An industrial robot's base rotation ends when a dog, sliding on a rod, runs onto a buffer. This part holds one end of the rod and backs the buffer.

Measure from the iron deck and the rod's axis, 35 mm above it.
- Deck: two M12 threads, 23 mm deep, 20 mm either side of the rod's axis, on a line square to it.
- Rod: 30 mm diameter. It ends 8.5 mm inboard of that line and is tapped M12, 32 mm deep.
- Buffer: polyurethane tube, 56 mm outside, ending 12.5 mm inboard of the line.
- Load: a full-speed stop puts 50 kN along the rod, which two of these parts share, so 25 kN each.
- Room: a lug sweeps past 65 mm above the deck. Towards the robot, a step stands 34 mm from the rod's axis.
- Indoors, in a factory. 600 a year.

The load tries to tip the part off its deck: 25 kN × 35 mm = 875 Nm. A solid block of C45 bar, 65 × 25 mm and sawn 58 mm long, takes this without welding. Across the two bolt holes 38 mm of width remains, so the foot sees 875,000 / (38 × 25² / 6) = 221 MPa, which bright C45 bar bears.

The bolts sit in mid-thickness, 12.5 mm from the edge it would tip over. They carry at least 875 / 0.0125 / 2 = 35 kN each, or 415 MPa in an M12. Their heads are sunk 13 mm, so nothing stands up towards the lug.

The rod's end enters a pocket 4 mm deep and 30.25 mm wide. The pocket carries the rod sideways, and the M12 screw through the block only has to pull. The 65 mm width backs the buffer's full 56 mm; at 58 mm height its top 5 mm stands free, which keeps the part under the lug.

The model, in CadQuery:

```python
"""Stop upright."""

import cadquery as cq

CLEAR = {3: 3.4, 4: 4.5, 5: 5.5, 6: 6.6, 8: 9, 10: 11, 12: 13.5, 16: 17.5, 20: 22}

ROD_D = 30
ROD_H = 35
UPRIGHT_W = 65
UPRIGHT_T = 25
UPRIGHT_H = 58
UPRIGHT_BOLTS = [(-20, 0), (20, 0)]

ROD_IN = 4

result = (
    cq.Workplane("XY")
    .box(UPRIGHT_W, UPRIGHT_T, UPRIGHT_H, centered=(True, True, False))
    .faces("<Y")
    .workplane(origin=(0, 0, ROD_H))
    .cboreHole(CLEAR[12], ROD_D + 0.25, ROD_IN)
    .faces(">Z")
    .workplane(origin=(0, 0, 0))
    .pushPoints(UPRIGHT_BOLTS)
    .cboreHole(CLEAR[12], 19, 13)
)
```
